This piece joins a robot joint's reducer to the next link and bends measurably, so that foil strain gauges on it can read the torque. Yearly need: 400.

Datum: the reducer's output face and axis; angles from one radial line.
- Output: 97 mm across, twelve M5 threads on a 72 mm circle, the first at 15°. A 49 mm pilot stands 3 mm high. There is a 4 mm dowel hole at radius 36 mm, 0°.
- Link: its seat faces the output from 9 mm above, between diameters of 120 and 146 mm, at the bottom of a 146 mm bore. It has eight M5 threads on a 132 mm circle, the first at 22.5°, and a 4 mm dowel hole at radius 66 mm, 180°.
- Torque: 178 N m rated, 330 N m peak, both ways.
- Tilting moment from the arm's weight: about 160 N m. It should disturb the reading little.
- Wires pass through the middle.

The piece must be soft in twist and stiff in tilt. Sixteen radial spokes, 2.2 mm wide and 9 mm deep, do both: counted in bending alone, a spoke is (9 / 2.2)², about 17 times, stiffer against tilt than against torque.

They stand in the ring that touches neither neighbour. The windows between them are 10.5 mm wide, from radius 49.5 to 60 mm. Their round ends waist each spoke at its middle and suit an end mill.

At 330 N m each spoke carries 377 N. Counted at 2.2 mm over its full length, it sees about 270 MPa, and tilt adds about 65. 7075-T6 of this size yields above 400 MPa.

The disc is turned, 145.88 mm across with a 49 mm bore, so both neighbours centre it. The mill then drills both bolt circles and cuts the windows. One reamed hole of 3.98 mm on each circle holds a dowel, which keeps the joint's zero.

CAD program (CadQuery, mm):

```python
"""Torque sensor 32. Its waisted spokes are four to five times as deep as wide: they bear the link's tilting moment, and give to the torque. The reducer's output face lies on z = 25."""

import math
import cadquery as cq

CLEAR = {2.5: 2.9, 3: 3.4, 4: 4.5, 5: 5.5, 6: 6.6, 8: 9, 10: 11}  # ISO 273, medium
LEAD_IN = 0.5  # chamfer on pilots and seats
SLIP = 0.12  # a pilot is so much under its milled bore
DOWEL_SEAT = 3.98  # the reamed hole that a dowel is pressed into


def polar(radius, angle):
    return radius * math.cos(math.radians(angle)), radius * math.sin(math.radians(angle))


def circle_of(diameter, count):
    """Spots on a bolt circle; they straddle the X axis."""
    return [polar(diameter / 2, 180 / count + 360 * k / count) for k in range(count)]


SPOKES = 16

flange_d = 147  # the reducer
circle = 132
screws = 12
screw = 5
out_z = 25
out_d = 97
out_circle = 72
shaft_d = 44
case_d = 120  # the case and what turns in it
sensor_t = 9  # the torque sensor and its seat
spoke_w = 2.2
rim_screws = 8

pilot_d = shaft_d + 5
sensor_d = flange_d - 1
sensor_top = out_z + sensor_t
window_r = (out_d + 2 + case_d) / 4
window_w = (case_d - out_d - 2) / 2
hub_dowel = (out_circle / 2, 0)
rim_dowel = (-circle / 2, 0)  # in sensor and case alike: at a joint's zero both lie in one plane with its axis


def sensor_windows():
    """First and last angle of each window's middle line; the spokes stand between them."""
    margin = math.degrees(math.asin((spoke_w + window_w) / 2 / window_r))
    return [(360 * k / SPOKES + margin, 360 * (k + 1) / SPOKES - margin) for k in range(SPOKES)]


def window_slots():
    """The windows' solids: arc slots with round ends."""
    inner, outer = window_r - window_w / 2, window_r + window_w / 2
    slots = cq.Workplane("XY", origin=(0, 0, out_z))
    for first, last in sensor_windows():
        middle = (first + last) / 2
        (x0, y0), (x1, y1) = polar(window_r, first), polar(window_r, last)
        dx0, dy0 = polar(window_w / 2, first - 90)
        dx1, dy1 = polar(window_w / 2, last + 90)
        slots = (
            slots.moveTo(*polar(outer, first))
            .threePointArc(polar(outer, middle), polar(outer, last))
            .threePointArc((x1 + dx1, y1 + dy1), polar(inner, last))
            .threePointArc(polar(inner, middle), polar(inner, first))
            .threePointArc((x0 + dx0, y0 + dy0), polar(outer, first))
            .close()
        )
    return slots.extrude(sensor_t)


c, rim, bore = LEAD_IN, (sensor_d - SLIP) / 2, pilot_d / 2
outside = [(rim, out_z), (rim, sensor_top - c), (rim - c, sensor_top)]
inside = [(bore + c, sensor_top), (bore, sensor_top - c), (bore, out_z)]

sensor = (
    cq.Workplane("XZ")
    .polyline(outside + inside)
    .close()
    .revolve(360, (0, 0, 0), (0, 1, 0))
    .cut(window_slots())
)

# Hub, rim and dowels
sensor = (
    sensor.copyWorkplane(cq.Workplane("XY", origin=(0, 0, sensor_top)))
    .pushPoints(circle_of(out_circle, screws) + circle_of(circle, rim_screws))
    .hole(CLEAR[screw])
    .copyWorkplane(cq.Workplane("XY", origin=(0, 0, sensor_top)))
    .pushPoints([hub_dowel, rim_dowel])
    .hole(DOWEL_SEAT)
)

result = sensor
```
